This lower half of a three-pole 12 kV switch's case has SF6 at 0.4 bar gauge inside, in a fault up to the 2.5 bar at which the vent ring's disc bursts, dusty air outside and 75 kV impulse. From the shaft's axis in the front face, x right, y back, z up, it holds at y 210, 420 and 630 a Ø25 live stud to z -170, an earth stud to x -141 at z 20 and contacts inside to x and z -106; a Ø50 x 90 gland, a Ø65 vent ring at y 757 to 785, a Ø22 gas inlet at x/z -100/-19 and M10 drive inserts at ±70/22 and ±70/-42. The lid sits at z 55 on a 4 mm cord, with M8 bolts at x/y ±131/157.5 to 682.5 every 105, ±60/66 and ±60/774, and Ø10 pegs at 131/525 and -131/315; rails 288 apart carry it at z 41, with M8 bolts at x/y/z ±102/805/-48; 1,800 a year.

The case must hold gas and insulate live studs, so I cast it in epoxy by pressure gelation round its metal parts. No separate bushings are needed, and 1,800 a year can carry the mould.

The walls are mostly 10 mm. Corners of 100 mm in plan and 88 mm along the bottom leave the gas about 55 mm of flat bottom to bend. Each live stud stands in a post inside a skirt of about Ø130 that reaches z -180. Up the post, across and round the skirt, the surface path to the case's underside is about 200 mm.

The 14 mm flange has a groove 3 mm deep, which squeezes the cord by a quarter. Gas lifts the lid with 0.236 x 0.69 m x 40 kPa = 6.5 kN, or 0.4 kN a bolt. Just before the disc bursts, 250 kPa makes that 41 kN, or 2.5 kN a bolt, still under the 6 kN that each clamps with. The flange reaches x ±153, so it laps each rail by 9 mm.

The sides lean 1.5° and the rear bolt slots open downward, so both draw without slides, save at the earth studs. These, the gland, the front inserts, the gas duct and the vent lie across the draw and need side pulls; the earth studs also reach 23 mm into the tub and the gland nearly 4 mm, so the core must be split to pass them.

Drawn straight, the rear feet, the back of the front plate and the flanks of the ribs round the poles would have no draft over 111, 101 and about 125 mm of depth, and the shrinking resin would grip the mould there. So these faces lean 1°, about 2 mm over their depth, thicker toward the flange. The feet's outer faces reach x ±102 at the top edge of the steel bracket that they bolt to, 20 mm above the bolts, so that they slide in between its legs. Level with the bolts this leaves 0.35 mm a side, which the bolts close by drawing in the 2 mm sheet.

CAD program (build123d, mm):

```python
"""Lower housing."""

import math
from build123d import *

DEPTH = 840
POLE_PITCH = 210
MIDDLE = DEPTH / 2
POLES = (MIDDLE - POLE_PITCH, MIDDLE, MIDDLE + POLE_PITCH)
END_PLAY = 0.2
DRAFT = 1
CLEAR = {3: 3.4, 4: 4.5, 5: 5.5, 6: 6.6, 8: 9, 10: 11, 12: 13.5}
GAUGE = (-100, -19)
TUB_HALF, TUB_Y, TUB_CORNER, TUB_WALL, TUB_BOTTOM, TUB_FILLET, TUB_DRAFT = 118, (75, 765), 100, 10, -118, 88, 1.5
SPLIT, FLANGE_Z, FLANGE_HALF, FLANGE_END = 55, 41, 153, 837
CASE_BOLT_X = 131
TUB_SCALLOP = 29
SIDE_BOLTS = [(u * CASE_BOLT_X, MIDDLE + (k - 2.5) * POLE_PITCH / 2) for u in (-1, 1) for k in range(6)]
CASE_BOLTS = SIDE_BOLTS + [(u * 60, MIDDLE + v * 354) for u in (-1, 1) for v in (-1, 1)]
LID_PEGS, LID_PEG = [(u * CASE_BOLT_X, MIDDLE + u * POLE_PITCH / 2) for u in (-1, 1)], (10, 8)  # they put the lid's contacts in line with the tub's
TUB_PAD = ((105, 116), (512, 538), (-55, 0))
GROOVE_W = 5.4
GROOVE_DEEP = 3
GROOVE_INSET = 3
FACE_HALF, FACE_T, FACE_BOTTOM, FACE_R, NECK_HALF, DUCT_D = 114, 29, -60, 15, 35, 6
FACE_BOLTS = [(u * 70, z) for u in (-1, 1) for z in (22, -42)]
INSERT_D, INSERT_L, GAS_INSERT_D = 18, 25, 22
KEY_W, KEY_DEEP = 4, 1.5  # grooves in what is cast in: the resin keys into them, and shrinks gas-tight on their flanks
INSERT_KEYS = (15,)
STUD_KEYS = (10, 20)
GLAND_KEYS = (30, 55)
VENT_RING_KEYS = (8,)
HEEL_X, HEEL_END, HEEL_BOLT = (90, 102), 825, (805, -48)  # the rear feet
HEEL_BOTTOM, HEEL_RIB, HEEL_RIB_Y, HEEL_RIB_HALF = -70, 9, (725, 745, 765), 122
HEEL_SEAT = (-36, -28)  # the feet's leaning faces are at HEEL_X level with the top edges of the nuts' washers and of the bracket
SHROUD_D, SHROUD_BORE, SHROUD_BOTTOM, SHROUD_ROOT = 130, 112, -180, -80
STUD_D = 25
STUD_TIP = 84
STUD_END = 170
EARTH_STUD_END = 141
EARTH_STUD_Z = 20
STUD_HEAD, STUD_HEAD_L = 32, 28  # behind the contact's seat it leaves 275 mm2 of copper, and 12 mm for the thread
BARREL_D, BARREL_Z, BARREL_R = 35, (9, 54), 4  # the live studs' rounded swell in the resin: it eases the field, and anchors them against the bars' pull
GLAND_D, GLAND_L = 50, 90
VENT_RING_Y = (757, 785)
VENT_RING_D = 65
VENT_THREAD = 50


def heading(a, b):
    return math.degrees(math.atan2(b[1] - a[1], b[0] - a[0]))


CUT = Mode.SUBTRACT


def level(z):
    """Sketch plane x, y; it extrudes upward."""
    return Plane.XY.offset(z)


def facing(y):
    """Sketch plane x, z; it extrudes toward the operator."""
    return Plane.XZ.offset(-y)


def side(x):
    """Sketch plane y, z; it extrudes to the right."""
    return Plane.YZ.offset(x)


def outline(points, mode=Mode.ADD):
    """A polygon in the open sketch; a third number rounds that corner."""
    corners = []
    for before, here, after in zip([points[-1], *points[:-1]], points, [*points[1:], points[0]]):
        at, r = Vector(*here[:2]), here[2] if len(here) > 2 else 0
        u, v = (Vector(*before[:2]) - at).normalized(), (Vector(*after[:2]) - at).normalized()
        half = math.acos(u.dot(v)) / 2 if r else 0
        corners.append((at + u * (r / math.tan(half)), at + (u + v).normalized() * (r / math.sin(half) - r), at + v * (r / math.tan(half))) if r else (at,))
    with BuildLine() as edge:
        for corner, following in zip(corners, [*corners[1:], corners[0]]):
            if len(corner) == 3:
                ThreePointArc(*corner)
            if (corner[-1] - following[0]).length > 1e-6:
                Line(corner[-1], following[0])
    make_face(edge.edges(), mode=mode)


def span(u, v, r=0, mode=Mode.ADD):
    """A rectangle between two pairs of edges."""
    outline([(u[0], v[0], r), (u[1], v[0], r), (u[1], v[1], r), (u[0], v[1], r)], mode)


def circles(points, d, mode=CUT):
    with Locations(*points):
        Circle(d / 2, mode=mode)


def slot(a, b, w, mode=CUT):
    with Locations(((a[0] + b[0]) / 2, (a[1] + b[1]) / 2)):
        SlotCenterToCenter(math.dist(a, b), w, rotation=heading(a, b), mode=mode)


def lean(z):
    """How far a drafted face goes out from z up to the split."""
    return (SPLIT - z) * math.tan(math.radians(DRAFT))


def drafted_block(x, y, z, mode=Mode.ADD):
    """It has these sizes at its top and narrows downward, so that it leaves the mould."""
    with BuildSketch(level(z[1])) as top:
        span(sorted(x), y)
    extrude(top.sketch, z[0] - z[1], taper=DRAFT, mode=mode)


def drill(plane, points, d, depth, mode=CUT):
    with BuildSketch(plane) as spots:
        circles(points, d, Mode.ADD)
    extrude(spots.sketch, depth, mode=mode)


def lathe(profile):
    """Revolves a profile of (radius, z) about z."""
    with BuildSketch(Plane.XZ) as half:
        outline(profile)
    revolve(half.sketch, Axis.Z)


def stepped(start, *steps, hole=0):
    """A turned piece from z = start; each step is a diameter and the z at which it ends."""
    profile, z = [(hole / 2, start)], start
    for d, end in steps:
        profile += [(d / 2, z), (d / 2, end)]
        z = end
    lathe([*profile, (hole / 2, z)])


def tub_plan(out=0, corner=None):
    span((-TUB_HALF - out, TUB_HALF + out), (TUB_Y[0] - out, TUB_Y[1] + out), corner or TUB_CORNER + out)


def tub(end, radius, draft, inset):
    """The drafted, rounded body of a housing half from the split to its end, or the room inside it."""
    way = 1 if end > SPLIT else -1
    with BuildPart() as body:
        with BuildSketch(level(SPLIT)):
            tub_plan(-inset)
        extrude(amount=end - SPLIT - way * inset, taper=draft)
        fillet(body.edges().group_by(Axis.Z)[-1 if way > 0 else 0], radius - inset)
    return body.part


def keel(plane, at, r, length, corner=None):
    """A boss that widens up into the flange, so that it leaves the mould downward."""
    top, corner = r + (SPLIT - at[1]) * math.tan(math.radians(TUB_DRAFT)), corner or r
    with BuildSketch(plane) as section:
        outline([(at[0] - top, SPLIT), (at[0] - r, at[1] - corner, corner), (at[0] + r, at[1] - corner, corner), (at[0] + top, SPLIT)])
    extrude(section.sketch, length)


def keyed(d, z, keys):
    """The outside of a round piece that is cast in; it is knurled between its grooves."""
    with BuildPart() as body:
        stepped(z[0], *[step for key in keys for step in ((d, key), (d - 2 * KEY_DEEP, key + KEY_W))], (d, z[1]))
    return body.part


def insert_body(d=INSERT_D, long=INSERT_L):
    return keyed(d, (0, long), INSERT_KEYS)


def earth_stud_body():
    long = EARTH_STUD_END - STUD_TIP
    with BuildPart() as stud:
        add(keyed(STUD_D, (0, long), STUD_KEYS))
        stepped(long - STUD_HEAD_L, (STUD_HEAD, long))
    return stud.part


def stud_body():
    with BuildPart() as stud:
        stepped(BARREL_Z[0], (BARREL_D, BARREL_Z[1]))
        fillet(stud.edges().filter_by(GeomType.CIRCLE), BARREL_R)
        stepped(0, (STUD_D, sum(BARREL_Z) / 2), (STUD_HEAD, STUD_END - STUD_TIP))
    return stud.part


def gland_body():
    return keyed(GLAND_D, (0, GLAND_L), GLAND_KEYS)


def vent_ring_body():
    return keyed(VENT_RING_D, (0, VENT_RING_Y[1] - VENT_RING_Y[0]), VENT_RING_KEYS)


UP = Rot(0, 0, 0)
BACK = Rot(-90, 0, 0)
RIGHT = Rot(0, 90, 0)


def at(x, y, z, way=UP):
    return Pos(x, y, z) * way


poles, floor = [(0, y) for y in POLES], TUB_BOTTOM - 3
with BuildPart() as shroud:
    lathe([(0, 1 - STUD_END), (BARREL_D / 2 + TUB_WALL, 1 - STUD_END, 8), (BARREL_D / 2 + TUB_WALL + 1, floor, 5), (SHROUD_BORE / 2, floor, 5), (SHROUD_BORE / 2 + 1, SHROUD_BOTTOM, 3),
           (SHROUD_D / 2 - 1, SHROUD_BOTTOM, 3), (SHROUD_D / 2 + 1, SHROUD_ROOT), (0, SHROUD_ROOT)])
with BuildPart() as plate:  # the front plate; its back leans
    keel(facing(0), (0, FACE_BOTTOM + FACE_R), FACE_HALF, -2 * FACE_T, FACE_R)
    drafted_block((-FLANGE_HALF, FLANGE_HALF), (-FACE_T, FACE_T + lean(FACE_BOTTOM)), (FACE_BOTTOM, SPLIT), Mode.INTERSECT)
with BuildPart() as rib:  # one goes round each pole; its flanks lean
    with BuildSketch(facing(0)):
        outline([(-TUB_HALF - 6, SPLIT), (-TUB_HALF - 2, -75, 20), (-60, -100), (60, -100), (TUB_HALF + 2, -75, 20), (TUB_HALF + 6, SPLIT)])
    extrude(amount=20, both=True)
    drafted_block((-FLANGE_HALF, FLANGE_HALF), (-14 - lean(-100), 14 + lean(-100)), (-100, SPLIT), Mode.INTERSECT)
with BuildPart() as housing:
    add(tub(TUB_BOTTOM, TUB_FILLET, TUB_DRAFT, 0))
    drill(level(FLANGE_Z), SIDE_BOLTS, TUB_SCALLOP, TUB_BOTTOM)  # room for a socket on the nuts
    drafted_block(*TUB_PAD)
    with BuildSketch(level(SPLIT)):
        span((-FLANGE_HALF, FLANGE_HALF), (0, FLANGE_END), TUB_WALL)
    extrude(amount=FLANGE_Z - SPLIT, taper=TUB_DRAFT)
    add(plate.part)
    keel(facing(0), (0, 0), NECK_HALF, -TUB_Y[0] - 2 * TUB_WALL)
    for u in (-1, 1):
        keel(facing(0), (u * GAUGE[0], GAUGE[1]), TUB_WALL + 1, -TUB_Y[0] - TUB_FILLET)
        foot = [u * (x + way * lean(z)) for x, z, way in zip(HEEL_X, HEEL_SEAT, (-1, 1))]
        drafted_block(foot, (TUB_Y[1] - TUB_FILLET, HEEL_END), (HEEL_BOTTOM, SPLIT))
        with BuildSketch(level(SPLIT)):
            for y in HEEL_RIB_Y:
                span(sorted((u * HEEL_X[0], u * HEEL_RIB_HALF)), (y - HEEL_RIB / 2, y + HEEL_RIB / 2))
        extrude(amount=HEEL_BOTTOM - SPLIT, taper=DRAFT)
    keel(facing(VENT_RING_Y[1]), (0, 0), VENT_RING_D / 2 + TUB_WALL, VENT_RING_Y[1] - TUB_Y[1] + 2 * TUB_WALL)
    for y in POLES:
        keel(side(1 - EARTH_STUD_END), (y, EARTH_STUD_Z), STUD_D / 2 + TUB_WALL, EARTH_STUD_END - STUD_TIP)
    with Locations(*poles):
        add(shroud.part)
        add(rib.part)
    add(tub(TUB_BOTTOM, TUB_FILLET, TUB_DRAFT, TUB_WALL), mode=CUT)
    with BuildSketch(level(SPLIT)):
        tub_plan(GROOVE_W / 2 - GROOVE_INSET)
        offset(amount=-GROOVE_W, mode=CUT)
    extrude(amount=-GROOVE_DEEP, mode=CUT)
    drill(level(FLANGE_Z), CASE_BOLTS, CLEAR[8], SPLIT - FLANGE_Z)
    drill(level(SPLIT), LID_PEGS, LID_PEG[0] + END_PLAY, -LID_PEG[1] - 1)
    with BuildSketch(side(0)):
        slot(HEEL_BOLT, (HEEL_BOLT[0], TUB_BOTTOM), CLEAR[8], Mode.ADD)
    extrude(amount=FLANGE_HALF, both=True, mode=CUT)
    rooms = ((stud_body(), [at(0, y, -STUD_END) for y in POLES]), (earth_stud_body(), [at(-EARTH_STUD_END, y, EARTH_STUD_Z, RIGHT) for y in POLES]),
             (insert_body(), [at(x, 0, z, BACK) for x, z in FACE_BOLTS]), (insert_body(GAS_INSERT_D), [at(GAUGE[0], 0, GAUGE[1], BACK)]),
             (gland_body(), [BACK]), (vent_ring_body(), [at(0, VENT_RING_Y[0], 0, BACK)]))
    add([place * body for body, places in rooms for place in places], mode=CUT)
    drill(facing(INSERT_L), [GAUGE], DUCT_D, INSERT_L - TUB_Y[0] - TUB_CORNER)
    drill(facing(VENT_RING_Y[0]), [(0, 0)], VENT_THREAD, 2 * TUB_WALL)

result = housing.part
```
